Two jobs for one piece: hold a pair of bearings in their housing, and carry a rubber end stop.

The bearings are 28 outside, with their seals inside 23.2. Their outer rings end 0.3 below the housing's face, or up to 0.8 if the pair is narrow, and must be clamped in every case. The screw pulls on them with up to 1,020 N. A ring of 17 diameter turns with the screw and stands 1.5 out of the bearings; the screw itself is 16. The housing has four M3 threads on a 38 circle at 45 degrees and is 42 wide.

The stop is bonded to the other side. It is a cross with a 22 hole, 36 over its arms, which are 16 wide and leave the screws free. It has two pegs, 3 diameter and 1.5 long, at 15 either side of the axis, and needs a flat face. It passes on 3.3 kN. We build 500 a year; dry rooms.

The plate has to press on the outer rings and never on the housing. A spigot 1 high does that: it leaves 0.7 under the plate with a nominal pair, and still 0.2 with the narrowest.

The spigot is 27.9 outside and relieved to 24 inside, so it bears on the outer ring only and clears seals and turning ring. A 22 hole lets the screw through.

The screws sit outside the spigot and bend the plate. At 0.4 N m each pulls 0.4/(0.2 × 0.003) = 670 N. The plate is weakest on the line through the two peg holes, where the 22 hole leaves two strips 8 wide and 3 thick. The two screws on one side pull 13.4 from that line and the spigot pushes back at 8.7 on average: 1,340 × 4.7 = 6,300 N mm. Less the peg holes, the strips have a section modulus of 16 mm³ together: up to about 390 MPa, leaving out what the spigot adds. Normalised C45 yields at 340 and could bend for good; cold-drawn, at about 500, it holds. The four together hold 2.7 kN against 1,020 N.

I mill it from cold-drawn flat bar, 38 square, with spigot and screw holes in one setting, and blacken it. The heads are countersunk, and two blind holes 2 deep take the stop's pegs.

The model, in OpenSCAD:

```openscad
/* Retainer. Clamps the outer rings of the fixed bearings, and is the steel core of the buffer at the motor end. */

$fn = 96;
eps = 0.01;

EDGE = 0.3;  // chamfer on small pieces and broken edges
CLEAR = 3.4;  // M3
SUNK_HEAD = 6.72;  // ISO 10642: head diameter, M3
HEAD_SUNK = 0.04;  // how far it lies under the face
COUNTERSINK = SUNK_HEAD + 2 * HEAD_SUNK;
HOUSING_BORE = 28;  // 7001
RETAINER_W = 38;
RETAINER_T = 3;
RETAINER_R = 4;
RETAINER_PCD = 38;
RETAINER_SPIGOT = 1;
RETAINER_SPIGOT_D = HOUSING_BORE - 0.1;
RETAINER_RELIEF_D = 24;
BUFFER_BORE = 22;
BUFFER_PEG_D = 3;
BUFFER_PEG_L = 1.5;
BUFFER_PEG_X = 15;
PEG_HOLE_D = BUFFER_PEG_D + 0.2;
PEG_HOLE_DEPTH = BUFFER_PEG_L + 0.5;

module plate() {
    linear_extrude(RETAINER_T)
        offset(r = RETAINER_R)
            square(RETAINER_W - 2 * RETAINER_R, center = true);
}

module spigot() {
    r = RETAINER_SPIGOT_D / 2;
    rotate_extrude()
        polygon([
            [0, -RETAINER_SPIGOT],
            [r - EDGE, -RETAINER_SPIGOT],
            [r, -RETAINER_SPIGOT + EDGE],
            [r, eps],
            [0, eps]
        ]);
}

// Through hole with a 90 degree countersink, down from z = 0.
module countersunk_hole() {
    translate([0, 0, -RETAINER_T - eps])
        cylinder(d = CLEAR, h = RETAINER_T + 2 * eps);
    translate([0, 0, -COUNTERSINK / 2])
        cylinder(r1 = 0, r2 = COUNTERSINK / 2 + eps, h = COUNTERSINK / 2 + eps);
}

difference() {
    union() {
        plate();
        spigot();
    }

    // relief in the spigot
    translate([0, 0, -RETAINER_SPIGOT - eps])
        cylinder(d = RETAINER_RELIEF_D, h = RETAINER_SPIGOT + eps);

    translate([0, 0, -RETAINER_SPIGOT - 2 * eps])
        cylinder(d = BUFFER_BORE, h = RETAINER_SPIGOT + RETAINER_T + 3 * eps);

    for (x = [-BUFFER_PEG_X, BUFFER_PEG_X])
        translate([x, 0, RETAINER_T - PEG_HOLE_DEPTH])
            cylinder(d = PEG_HOLE_D, h = PEG_HOLE_DEPTH + eps);

    // Four holes at 45 degrees on a bolt circle.
    for (a = [45 : 90 : 315])
        rotate([0, 0, a])
            translate([RETAINER_PCD / 2, 0, RETAINER_T])
                countersunk_hole();
}
```
